Each liquid port of a chemical pump needs a piece that joins a tube stub to the pump body. Distances are from the body's front face, along the port's axis.

- Body socket: M27 x 1.5, core 25.5 mm, 16 mm deep, threaded for the first 12 mm.
- A PTFE seal band lies on the socket's floor: 25.5 mm outside, 22.5 mm inside, 4 mm long. The piece must spread it.
- PFA tube stub, 19.05 x 15.85 mm, whose inner end stands 7 mm in front of the face. The joint must be permanent and free of crevices that leak.
- 24 mm below the lower port's axis, a base edge projects 3 mm in front of the face.
- It is tightened with a spanner before the base is fitted, because 29 mm below the lower port's axis the base projects 7 mm.
- 4.1 bar of acid, 2 bar at 100 °C; no wetted metal or rubber.
- 1,000 pieces a year.

PFA resists the liquids and, unlike PTFE, flows when it melts, so the stub can be socket-welded to it. The weld socket is 19.05 mm across and 5 mm deep, and ends 7 mm from the body face. The bore continues at the tube's 15.85 mm, without a step.

At the inner end a 22.9 mm nose leaves a 1.3 mm gap in the 25.5 mm socket. That grips the 1.5 mm seal band by 0.2 mm. The nose stops 0.3 mm above the floor, because a 34 mm boss seats on the body first. Pressure pushes the piece out with only 0.41 x π/4 x 25.5² = 209 N.

The boss is 4 mm high and carries the 48 mm flange past the base edge, which projects 3 mm. Two flats, 42 mm apart, take the spanner. The round form is turned and the flats are milled afterwards.

CAD program (OpenSCAD, mm):

```openscad
// Port adapter.

$fn = 96;

M27 = [27, 1.5];  // diameter, pitch
RELIEF = 1.6;  // pitches
SEAL_T = 1.5;
SEAL_L = 4;
SEAL_GRIP = 0.2;
SEAL_ROOM = 0.3;
SOCKET_L = 16;
FLANGE_D = 48;
FLANGE_T = 12;
FLANGE_AF = 42;
FLANGE_GAP = 4;
BOSS_D = 34;  // the boss under the flange seats on the body
PORT_TUBE = 19.05;
PORT_BORE = 15.85;
WELD_L = 5;

// A round piece about Z from the corners [diameter, z] of its section.
module turned(corners) {
    rotate_extrude()
        polygon([for (c = corners) [c[0] / 2, c[1]]]);
}

// Corners of a fillet on an upper outside edge, z rising.
function rounded(d, z, r) =
    [for (a = [0:5:90]) [d - 2 * r * (1 - cos(a)), z - r * (1 - sin(a))]];

// Corners of an outside thread, z rising: a plain nose, a lead-in chamfer, and a relief at the shoulder.
function stud(thread, tip, shoulder, nose) =
    let (
        d = thread[0],
        pitch = thread[1],
        root = d - 1.4 * pitch,
        start = tip + nose,
        relief = shoulder - RELIEF * pitch
    )
    [
        [root, tip],
        [root, start],
        [d, start + 0.4 * pitch],
        [d, relief],
        [root, relief],
        [root, shoulder]
    ];

// Corners of an outside thread whose nose spreads a seal band on the floor of its socket, z rising.
function sealed_stud(thread, bore, floor_z, shoulder) =
    let (
        nose = thread[0] - thread[1] - 2 * (SEAL_T - SEAL_GRIP),
        tip = floor_z + SEAL_ROOM,
        root = floor_z + SEAL_L + SEAL_ROOM
    )
    [
        [bore, tip],
        [nose - 0.8, tip],
        [nose, tip + 1],
        [nose, root],
        each stud(thread, root, shoulder, thread[1])
    ];

socket = FLANGE_T - WELD_L;

module adapter() {
    intersection() {
        turned([
            each sealed_stud(M27, PORT_BORE, -SOCKET_L, 0),
            [BOSS_D, 0],
            [BOSS_D, FLANGE_GAP],
            [FLANGE_D, FLANGE_GAP],
            each rounded(FLANGE_D, FLANGE_T, 1.5),
            [PORT_TUBE, FLANGE_T],
            [PORT_TUBE, socket],
            [PORT_BORE, socket]
        ]);
        cube([FLANGE_AF, 2 * FLANGE_D, 2 * FLANGE_D], center = true);
    }
}

adapter();
```
